How should the undriven side of a robot's elbow reach on to its wrist? This half of the forearm, below the split at z = 0, is screwed to an idler disc on the elbow's z axis (24 mm across, face at z = -19.5, four M2.5 threads on an 18 mm circle, about 31 N of push or pull along x), clears an elbow head of 26.5 mm radius that ends at z = -23 and the upper arm behind it, up to 66 mm wide, which swings from straight by 90 degrees toward +y and 113 toward -y, and lets flat leads pass from there along the arm. Further out it encloses a roll servo at x = 40 to 63, y = -10 to 24, z = ±12, and half of a bearing ring, 42 mm across and 7 wide, round the x axis from x = 69.5, which brings 0.8 N m of bending; the other half has M3 inserts at (73, ±25.5) and spigots 4 mm across for 2.2 mm screws at (35.5, 8) and (63, -24), and one is needed a year.

The piece is a cheek at one end and a bearing housing at the other. I sinter it in PA12 and mill only the bearing's seat.

The cheek is solid. Its inner face lies at z = -23.5, half a millimetre off the elbow head, and a 24 mm boss reaches in to the idler disc. Four M2.5 screws clamp 3.5 mm of nylon there. No dowels are needed, since this side passes no torque. Behind the boss a groove 16 mm wide and 4.2 deep takes the leads.

From there on the shell is 2.2 mm thick and about 62 mm across. The seat is 41.95 mm, 0.05 under the ring, between lips with a 38.5 mm opening. An M3 on each side of the bearing draws it shut.

A round recess under the roll servo's tail takes a rubber bumper, which removes its play. Where three screw pockets graze the round shell, their outer lips are cut square, since they would otherwise run out in thin edges.

The part in build123d (millimetres):

```python
"""Forearm idler half."""

from collections import namedtuple
from functools import cache
from math import copysign, cos, radians, sin
from build123d import *

CUT, KEEP = Mode.SUBTRACT, Mode.INTERSECT
UP = (Align.CENTER, Align.CENTER, Align.MIN)
FAR = 200  # reach of a cut that runs right through
SIDES = (1, -1)
CLEAR = {2: 2.4, 2.2: 2.5, 2.5: 2.9, 2.9: 3.3, 3: 3.4, 3.5: 4, 4: 4.5, 5: 5.5}  # clearance hole of each screw
COUNTERBORE = {2: 4.4, 2.5: 5.1}  # of the cap screws in the servos' horns; M2 to DIN 974
PILOT = {2.2: 1.75, 2.9: 2.3, 3.5: 2.8}  # pilot hole of each tapping screw
DOWEL_L = 8
DOWEL_PRESS = 1.96
DOWEL_IN = 2.5
BUMPER_SET = 2.3
BOARD_T = 1.6
RANGES = ((-160, 160), (-115, 70), (-170, 170), (-113, 90), (-170, 170), (-115, 115), (-180, 180))
WALL = 2.2
CHEEK_R = 1
PANEL_BLEND = 1.2
Servo = namedtuple("Servo", "length width height nose horn horn_t circle screw grip plug bumper")
BUS_PLUG = (10, 5, 8)
LARGE = Servo(45.2, 24.7, 32, 10.1, 24, 3, 18, 2.5, 3.5, BUS_PLUG, 8)
SMALL = Servo(34, 24, 23, 10, 16, 2.5, 12, 2, 3, BUS_PLUG, 6)
HORN_GAP = 0.5
HORN_PILOT = 4
SERVO_PLAY = 0.25
Hub = namedtuple("Hub", "servo d outer width start bore floor grip slot screws tail")
WRIST_HUB = Hub(SMALL, 30, 42, 7, 3.5, 16.5, 6, 9.5, (10, 4.6), (240, 300), 19.5)
SHOULDER_T = 1.5
SEAT_GRIP = 0.05  # the machined nylon seats are that much smaller than the bearings
ELBOW_R, ELBOW_SLOT = 26.5, 23.5
FORE_LINE = [(-23, 23.3), (-15, 28), (-4, 30.6), (12, 31), (45, 31), (78, 30.3)]
Seam = namedtuple("Seam", "side screws clamps")  # the half that takes the heads, x, y of its tapping screws and of the M3 beside a hub, a bearing or a servo
NOSE_SCREW_X = 2  # a screw on each side of a pitch servo's nose
SEAMS = {"yoke": Seam(-1, [(-58, 37)], [(-71, 31), (-71, -31)]), "shoulder": Seam(-1, [(-27, 20), (-12, -21), (8, 30)], [(50, 30), (50, -27), (NOSE_SCREW_X, 23), (NOSE_SCREW_X, -23)]),
         "upper": Seam(-1, [(21.3, 0), (NOSE_SCREW_X, 19), (NOSE_SCREW_X, -19)], [(-41, 26), (-43, -25.5)]), "fore": Seam(-1, [(35.5, 8), (63, -24)], [(73, 25.5), (73, -25.5)]),
         "fork": Seam(-1, [(-39, 22), (-39, -22)], []), "wrist": Seam(1, [(38.6, 14.2), (36, -14.2), (2, 18)], [])}
SEAM_BOSS, SEAM_GRIP, CLAMP_BOSS, CLAMP_GRIP, INSERT = 6.4, 4, 8.5, 4.5, (4, 6)
SEAM_SOCKET, SEAM_PLAY, SEAM_POCKET, CLAMP_POCKET = 4.5, 0.5, 4.6, 6  # the spigots' sockets and their play, and the pockets of the screws' heads
FORE_LIPS = [(SEAMS["fore"].screws[1], SEAM_POCKET, 14), (SEAMS["fore"].clamps[0], CLAMP_POCKET, 9), (SEAMS["fore"].clamps[1], CLAMP_POCKET, 7.5)]  # pocket, its width, and where its outer lip ends
FORE_PORTS, FORE_PORT_END, FORE_PORT_LIP = [(57, 21, 27), (52, 17, 19.5), (52, 13.5, 15.5)], 66, 12.5  # start, bottom and top of the port and the two vents; y of the port's upper lip
PORT_BOARD_AT = (55.2, 2, 19.9)
PORT_BOARD_HOLES = [(-8.5, 9), (-2.5, 3)]


def block(x, y, z, mode=Mode.ADD):
    """A box between two values of each of x, y and z."""
    with Locations((sum(x) / 2, sum(y) / 2, sum(z) / 2)):
        Box(abs(x[1] - x[0]), abs(y[1] - y[0]), abs(z[1] - z[0]), mode=mode)


def rounds(axis, spots, d, span, mode=Mode.ADD):
    """Bosses or holes along "x", "y" or "z" over span, at spots given by the other two coordinates."""
    mid = sum(span) / 2
    at, turn = {"x": (lambda u, v: (mid, u, v), (0, 90, 0)), "y": (lambda u, v: (u, mid, v), (90, 0, 0)), "z": (lambda u, v: (u, v, mid), (0, 0, 0))}[axis]
    with Locations(*[at(u, v) for u, v in spots]):
        Cylinder(d / 2, abs(span[1] - span[0]), rotation=turn, mode=mode)


def both(size):
    return -size / 2, size / 2


def polar(r, angle):
    return r * cos(radians(angle)), r * sin(radians(angle))


def ring_of(d, start=0, count=4):
    return [polar(d / 2, start + 360 * k / count) for k in range(count)]


def facing(origin, way):
    """The place of a screw or pin at origin whose z points along way."""
    return Location(Plane(origin=origin, z_dir=way))


def outline(points, plane=Plane.XY, r=0):
    """A polygon as a sketch, with its corners rounded by r."""
    with BuildSketch(plane, mode=Mode.PRIVATE) as shape:
        with BuildLine():
            Polyline(*points, close=True)
        make_face()
        if r:
            fillet(shape.vertices(), r)
    return shape.sketch


def slab(u, v, r, plane):
    """A rounded rectangle between two values of each of the plane's axes, as a sketch."""
    return outline([(u[0], v[0]), (u[1], v[0]), (u[1], v[1]), (u[0], v[1])], plane, r)


def spun(line, wall=0):
    """A smooth round body about x through (x, radius) points, or with wall the room in it."""
    line = [(x, r - wall) for x, r in line]
    line[0], line[-1] = (line[0][0] + wall, line[0][1]), (line[-1][0] - wall, line[-1][1])
    with BuildPart() as body:
        with BuildSketch(Plane.XZ):
            with BuildLine():
                Spline(*line)
                Polyline(line[-1], (line[-1][0], 0), (line[0][0], 0), line[0])
            make_face()
        revolve(axis=Axis.X)
    return body.part


def tail_of(servo):
    return servo.length - servo.nose


def horn_face(servo):
    return servo.height / 2 + HORN_GAP + servo.horn_t


def horn_dowels(servo):
    return ring_of(servo.circle, 45)


def cheek_edges(body, slot):
    """The curved edges in which the cheeks of a fork end."""
    return body.edges().filter_by(lambda edge: abs(abs(edge.center().Z) - slot) < 0.01 and edge.geom_type != GeomType.LINE)


def fore_body(wall=0):
    with BuildPart() as slot:  # room for the elbow's head, and for the upper arm at both ends of its swing
        Cylinder(ELBOW_R + 1 + wall, FAR)
        for angle, root, mouth in ((RANGES[3][1], 31, 42), (RANGES[3][0], 27.5, 38)):
            with Locations(facing((0, 0, 0), (*polar(-1, -angle), 0))):
                Cone(root + wall, mouth + wall, 55, align=UP, rotation=(0, 0, 20))
        block((-FAR, 0), both(FAR), both(FAR))
        block(both(FAR), both(FAR), both(2 * (ELBOW_SLOT + wall)), KEEP)
    with BuildPart() as panels:  # raised over a circuit board in the other half, and over the tail of the roll servo
        extrude(slab((44, 76), both(24), 4, Plane.XY.offset(20)), 12.3)
        extrude(slab((50, 76), both(20), 2, Plane.XZ.offset(-20)), -11.6)
        fillet(panels.edges().group_by(Axis.Z)[-1] + panels.edges().group_by(Axis.Y)[-1], PANEL_BLEND)
    with BuildPart() as body:
        add(spun(FORE_LINE, wall))
        if not wall:
            add(panels.part)
        add(slot.part, mode=CUT)
        if not wall:  # swelling over the roll servo's nose
            extrude(slab((38.2, 46), (-SMALL.nose - 1.8, 0), 1.5, Plane.XY), 10, both=True)
        if wall:  # the cheeks are solid
            block((-FAR, ELBOW_R + 2), both(FAR), both(FAR), CUT)
        else:
            fillet(cheek_edges(body, ELBOW_SLOT).filter_by(lambda edge: edge.bounding_box().min.X < 0), CHEEK_R)
    return body.part


def hub_length(hub):
    """From the servo's horn to the end face of the link that holds the bearing."""
    return hub.start + hub.width + SHOULDER_T


def along_link(x):
    """At x in a link: z along the link and -x toward the link's +y, for roll servos, hubs and bearings."""
    return Location(Plane((x, 0, 0), x_dir=(0, -1, 0), z_dir=(1, 0, 0)))


def roll_servo(hub, end):
    return along_link(end - hub_length(hub) - horn_face(hub.servo))


def rib(x, y=both(FAR), z=both(FAR)):
    """Leaves material standing in a link's room."""
    block(x, y, z, CUT)


def seam_bosses(name):
    rounds("z", SEAMS[name].screws, SEAM_BOSS, both(FAR), CUT)
    if SEAMS[name].clamps:
        rounds("z", SEAMS[name].clamps, CLAMP_BOSS, both(FAR), CUT)


def bumper_spot(hub, end):
    """In a link: x and y of the bumper on its roll servo's tail."""
    servo = hub.servo
    return roll_servo(hub, end).position.X - servo.height / 2 + servo.bumper / 2 + 1.5, tail_of(servo) - servo.bumper / 2 - 1.5


def roll_ribs(hub, end):
    """Bearing housing, bulkhead behind the roll servo, which the leads pass at the servo's nose, and the block that holds its tail."""
    servo = hub.servo
    back, front = (roll_servo(hub, end).position.X + v for v in both(servo.height))
    rib((end - hub.width - 2 * SHOULDER_T, end + 1))
    rib((back - 2, back + 2.5), (2 - servo.nose, FAR))
    rib((back - 2, front + 2), (hub.tail, FAR), both(servo.width + 3.4))
    x, y = bumper_spot(hub, end)
    rounds("z", [(x, y)], servo.bumper + 3.5, (-FAR, 0), CUT)
    rib((back, x + 4), (hub.tail, FAR), (0, FAR))


def servo_pocket(servo, place, shift=0):
    with Locations(place):
        with Locations((0, 0, shift)):
            add(servo_room(servo), mode=CUT)
        rounds("z", [(0, 0)], servo.horn + 1.5, (0, horn_face(servo)), CUT)


@cache
def servo_room(servo):
    with BuildPart() as room:
        extrude(case_outline(servo), servo.height / 2 + SERVO_PLAY, both=True)
    return room.part


def case_outline(servo):
    return slab((-tail_of(servo) - SERVO_PLAY, servo.nose + SERVO_PLAY), both(servo.width + 2 * SERVO_PLAY), servo.width / 7, Plane.XY)


def roll_seat(hub, end):
    """Pocket of a roll servo, with the recess for its bumper and the land across from it, and the seat of its bearing."""
    servo, (x, y) = hub.servo, bumper_spot(hub, end)
    servo_pocket(servo, roll_servo(hub, end))
    rounds("z", [(x, y)], servo.bumper + 0.6, (-servo.width / 2 - BUMPER_SET, 0), CUT)
    block((x - 3, x + 3), (hub.tail, tail_of(servo) - servo.width / 7), (servo.width / 2, servo.width / 2 + 1))
    rounds("x", [(0, 0)], hub.outer - SEAT_GRIP, (end - SHOULDER_T - hub.width, end - SHOULDER_T), CUT)
    rounds("x", [(0, 0)], hub.outer - 3.5, (end - 2 * SHOULDER_T - hub.width - 0.1, end + 1), CUT)


def fork_bosses(servo, slot):
    """Bosses of both cheeks, with pilot and screw holes, for horn and idler; four dowels in the horn's boss take the torque."""
    face, seat, bore = horn_face(servo), horn_face(servo) + servo.grip, COUNTERBORE[servo.screw]
    for side in SIDES:
        rounds("z", [(0, 0)], servo.horn, (side * face, side * (slot + 1)))
        rounds("z", [(0, 0)], HORN_PILOT + 0.2, (side * face, side * (face + 1.2)), CUT)
        rounds("z", ring_of(servo.circle), bore, (side * seat, side * FAR), CUT)
        with PolarLocations(servo.circle / 2, 4):  # under the cheek the counterbores are open to the boss's side
            block((0, bore), both(bore), (side * seat, side * slot), CUT)
    rounds("z", ring_of(servo.circle), CLEAR[servo.screw], both(FAR), CUT)
    rounds("z", horn_dowels(servo), DOWEL_PRESS, (face, face + DOWEL_L - DOWEL_IN + 1), CUT)


def link_half(link, name, side):
    """One half of a link. Spigots round the seam's screws guide the halves together; their play lets the milled seats line them up on the hub or bearing."""
    heads, screws, clamps = SEAMS[name]
    with BuildPart() as half:
        add(link)
        block(both(2 * FAR), both(2 * FAR), (0, -side * FAR), CUT)
        if side == heads:
            rounds("z", screws, SEAM_SOCKET, (0, side * 1.4), CUT)
            rounds("z", screws, CLEAR[2.2], (0, side * FAR), CUT)
            rounds("z", screws, SEAM_POCKET, (side * SEAM_GRIP, side * FAR), CUT)
        else:
            rounds("z", screws, SEAM_SOCKET - SEAM_PLAY, (0, -side * 1.2))
            rounds("z", screws, PILOT[2.2], (-side * 2, side * 7), CUT)
        if clamps and side == heads:
            rounds("z", clamps, CLEAR[3], (0, side * FAR), CUT)
            rounds("z", clamps, CLAMP_POCKET, (side * CLAMP_GRIP, side * FAR), CUT)
        elif clamps:
            rounds("z", clamps, INSERT[0], (0, side * (INSERT[1] + 1)), CUT)
    return half.part


FORE_END = FORE_LINE[-1][0]
PORT_BOARD_SCREWS = [(PORT_BOARD_AT[0] + x, PORT_BOARD_AT[1] + y) for x, y in PORT_BOARD_HOLES]


@cache
def fore_link():
    x, y, z = PORT_BOARD_AT
    with BuildPart() as room:
        add(fore_body(WALL))
        seam_bosses("fore")
        roll_ribs(WRIST_HUB, FORE_END)
        rounds("z", PORT_BOARD_SCREWS, 5.5, (z + BOARD_T, FAR), CUT)
    with BuildPart() as link:
        add(fore_body())
        add(room.part, mode=CUT)
        block((12.5, 45), both(16), (-ELBOW_SLOT - 4.2, -ELBOW_SLOT + 4), CUT)  # groove for the leads; their plugs, 5 thick, pass it only while the elbow head is out
        fork_bosses(LARGE, ELBOW_SLOT)
        roll_seat(WRIST_HUB, FORE_END)
        rounds("z", PORT_BOARD_SCREWS, PILOT[2.2], (z, z + 8), CUT)
        for start, low, high in FORE_PORTS:
            block((start, FORE_PORT_END), (8, FAR), (low, high), CUT)
        start, low, _ = FORE_PORTS[0]
        block((start, FORE_PORT_END), (FORE_PORT_LIP, FAR), (low, FAR), CUT)  # the port's upper lip ends square
    return link.part


@cache
def make_forearm_idler_half():
    with BuildPart() as half:
        add(link_half(fore_link(), "fore", -1))
        for (x, y), wide, lip in FORE_LIPS:  # where a screw's pocket grazes the shell, its outer lip ends square
            with BuildSketch(Plane.XZ.offset(-y)):
                with Locations((x, -lip - FAR / 2)):
                    SlotOverall(FAR, wide, rotation=90)
            extrude(amount=-copysign(FAR, y), mode=CUT)
    return half.part


result = make_forearm_idler_half()
```
